A charger board lies on the front of a robot car's deck, and this piece goes between the two. Datum: board centre, socket end toward −y.
- Board: 17.5 × 46 mm, 1.6 thick, fixed by two M2 screws at (±6, −4.5).
- A USB-C socket on its top has its axis 1.6 mm above the board's upper face. A plug's grip, up to 6.5 mm thick, reaches over the deck's edge and must not touch the deck.
- Leads are soldered through the board at y = 19.5, above an opening in the deck that starts at y = 17.
- The board must not shift or sink as plugs are pushed in, class after class.
- Occasional drops of water.
- 1,000 a year.

The plug's grip sets the thickness. Without anything underneath, the socket's axis is 1.6 + 1.6 = 3.2 mm above the deck, and half the grip is 3.25, so it would rub. A 0.5 mm layer leaves 0.45 mm.

I use hard PET film, sticky on both sides. Foam would sink under the two screws and lose that height. The film is laser-cut in one pass.

It is as wide as the board, 17.5 mm, and 36 long. It runs from y = −22 to y = 14, so it supports the socket end and stops 3 mm short of the opening, away from the soldered leads. Two 2.4 mm holes let the M2 screws through, and the corners are rounded to 2 mm.

The part in CadQuery (millimetres):

```python
"""Charger tape. Hard film, sticky on both sides, in the board's frame."""

import cadquery as cq

M2_LASER = 2.4
PAD_R = 2
CHARGER_W = 17.5
TAPE_T, TAPE_L, TAPE_Y = 0.5, 36, -4  # lifts the socket so that a plug's grip clears the deck
CHARGER_HOLES = [(-6, -4.5), (6, -4.5)]

tape = (
    cq.Workplane("XY")
    .center(0, TAPE_Y)
    .rect(CHARGER_W, TAPE_L)
    .extrude(TAPE_T)
    .edges("|Z")
    .fillet(PAD_R)
)
holes = cq.Workplane("XY").pushPoints(CHARGER_HOLES).circle(M2_LASER / 2).extrude(TAPE_T)

result = tape.cut(holes)
```
